While the switch is on, the cover of this fused switch box must not open. Design the piece on the cover that the drive cam holds.

Take the cam's axis as datum. The shut cover's underside lies 46.5 mm above it. The cam carries a curved finger, 3 mm thick and 4.4 mm wide, on a mean radius of 38.5 mm; the cam's body below it has a radius of 30.5 mm. The finger sweeps through the point straight above the axis as the switch goes on, and is absent when off. Its plane lies 114.5 to 117.5 mm from the box's centre line; the side wall's inner face is at 121 mm. The cover is flat from 104 to 121 mm.

A 100 N pull at the cover's edge puts about 105 N on this piece. Indoor use, 2,000 a year.

The finger arrives sideways, so a hanging hook with a slot across it is enough. I cut an L from 2 mm steel by laser and bend the lug down 15.3 mm, with a 3 mm inside radius.

The slot is 6.1 mm high for the 4.4 mm finger. Its lower lip, 4 mm deep, runs between the finger and the cam's body with about 1.1 and 0.7 mm to spare. Only 3.5 mm separates the finger from the wall, too little for a web and a swing clearance, so the slot is open on that side.

The foot runs along the cover and takes two 3 mm rivets. The nearer one is 10 mm from the lug, and its hole leaves 7.8 mm of width: 105 × 10 / (7.8 × 2² / 6) = 202 MPa. S355 carries that with room for a rougher hand. Zinc plating suits indoor use.

The part in build123d (millimetres):

```python
"""Catch. Hangs from the cover over the cam, whose finger enters its hook when the switch is on.

The origin is on the shut cover's underside, 46.5 straight above the cam's axis and 113.5 from the box's centre line;
x points to the side wall, z up. CATCH_RIVET_YS and AXIS_Y count along the box from its end.
"""

from math import radians, tan
from build123d import *

RIVET3_HOLE = 3.2
CATCH_T = 2
CATCH_RIVET_YS = (194, 206)
AXIS_Y = 215


def bent(plane, points, t, radii, width):
    """A strip on the left of the line through the points, with these inside radii."""
    here, *corners = map(Vector, points)
    radii = radii if isinstance(radii, list) else [radii] * len(corners)
    with BuildPart() as strip:
        with BuildSketch(plane):
            with BuildLine():
                for corner, beyond, r in zip(corners, corners[1:], radii):
                    into, out = (corner - here).normalized(), (beyond - corner).normalized()
                    setback = (r + t * (into.cross(out).Z > 0)) * tan(radians(into.get_angle(out) / 2))
                    Line(here, corner - into * setback)
                    here = TangentArc(corner - into * setback, corner + out * setback, tangent=into) @ 1
                Line(here, corners[-1])
                offset(amount=t, side=Side.LEFT)
            make_face()
        extrude(amount=width / 2, both=True)
    return strip.part


def patch(x0, x1, y0, y1, r=0, mode=Mode.ADD):
    """A rectangle from edge to edge in the open sketch."""
    with Locations(((x0 + x1) / 2, (y0 + y1) / 2)):
        size = abs(x1 - x0), abs(y1 - y0)
        return RectangleRounded(*size, r, mode=mode) if r else Rectangle(*size, mode=mode)


def holes(d, *places):
    """Through holes in the open part."""
    with Locations(*places):
        Hole(d / 2)


with BuildPart() as catch:
    add(bent(Plane.YZ, [(CATCH_T, -15.3), (CATCH_T, 0), (-27, 0)], CATCH_T, 1.5 * CATCH_T, 11))
    with BuildSketch(Plane.XZ):
        patch(0, 9, -11.3, -5.2, 1)
    extrude(amount=CATCH_T, both=True, mode=Mode.SUBTRACT)
    holes(RIVET3_HOLE, *[(0, y - AXIS_Y) for y in CATCH_RIVET_YS])

result = catch.part
```
